- Purpose: lead a loaded rubber carrier, 180 wide and 13.5 thick, from a feed shelf to a pair of rollers. It is pushed by hand with about 5 N.
- Datum: the point under the nip; x across, s along the feed, n square to the track. The carrier slides on n = 0. The track falls at 25° toward the rollers.
- The shelf's floor ends at s −98, with 186 clear between its cheeks. If a hand leans on the shelf, that end butts on the guide. The lower roller, 40 across, touches n = 0 at s 0. Its supports begin at s −36.
- A hood's lower edge hangs at n 22 from s −39.5 onward.
- Frame walls stand at x ±105; M4 screws come through them at s −82 and −50, n 9.
- A light sensor at x 79.6, s −80 looks down from n 24. It must see nothing when no carrier is there.
- Spilt samples, detergent, alcohol. 400 a year.

Spills and wiping call for stainless 304. At these loads 1 mm is enough once the sides are turned up, so it is a laser-cut channel with two bends, passivated. A push from the shelf comes edge-on to the floor, where the sheet is stiff.

Inside it is 186 wide, the same as the shelf, which gives the carrier 3 on each side and no step to catch on. The sides stand 18 high: 4.5 above the carrier, and 4 below the hood's edge. Their top corners are rounded to 3 for hands that wipe here.

It runs from s −96 to −38. That leaves a 2 mm gap after the shelf and keeps clear of the lower roller's supports.

Four 7.1 holes in the sides take pressed-in standoffs, which bridge the 12 mm from the track to the frame walls. They end flush inside, so nothing stands in the carrier's way.

Under the sensor is a 12 mm hole. With the lane empty the light passes through, instead of coming back from bright steel.

CAD program (build123d, mm):

```python
"""Inlet guide."""

from math import radians, tan
from build123d import *

SHEET = 1.5
SLOPE = 25
STANDOFF_D = 7.1
SHELF_W = 189
SPAN = 105
GUIDE_W, GUIDE_T, GUIDE_H, GUIDE_SCREW_N = SHELF_W - 2 * SHEET, 1, 18, 9
INLET_GUIDE = (-96, -38)
INLET_SCREWS = (-82, -50)
EYE_S = -80
EYE_T = 10.8
EYE_GAP = 20
X = Vector(1, 0, 0)


def at(origin, z_dir, x_dir=None):
    return Plane(origin=origin, x_dir=x_dir, z_dir=z_dir).location


def folded(points, t):
    """Section of a sheet whose outer face runs clockwise through the points."""
    with BuildSketch() as section:
        with BuildLine():
            Polyline(*points)
            offset(amount=t, side=Side.RIGHT, kind=Kind.INTERSECTION)
        make_face()
        for corner in points[1:-1]:
            fillet(section.vertices().sort_by_distance(corner)[1], t)
            fillet(section.vertices().sort_by_distance(corner)[0], 2 * t)
    return section.sketch


def guide(ends, screws):
    """A channel that keeps the carrier in line, on four flush standoffs."""
    half = GUIDE_W / 2 + GUIDE_T
    with BuildPart() as channel:
        with BuildSketch(Plane.XZ.offset(-ends[1])):
            add(folded([(half, GUIDE_H), (half, -GUIDE_T), (-half, -GUIDE_T), (-half, GUIDE_H)], GUIDE_T))
        extrude(amount=ends[1] - ends[0])
        with BuildSketch(Plane.YZ):  # toward the rollers the sides end plumb on the sloping track: 7.5 further back at the top than at the floor
            Polygon((ends[1], 2 * GUIDE_T), (ends[1], GUIDE_H), (ends[1] - (GUIDE_H - 2 * GUIDE_T) * tan(radians(SLOPE)), GUIDE_H), align=None)
        extrude(amount=half, both=True, mode=Mode.SUBTRACT)
        fillet(channel.edges().filter_by(Axis.X).group_by(Axis.Z)[-1], 3)
        with Locations([at((0, s, GUIDE_SCREW_N), X) for s in screws]):
            Hole(STANDOFF_D / 2)
    return channel.part


with BuildPart() as channel:
    add(guide(INLET_GUIDE, INLET_SCREWS))
    with Locations((SPAN - EYE_GAP - EYE_T / 2, EYE_S)):  # the entry sensor looks through here while the lane is empty
        Hole(6)

result = channel.part
```
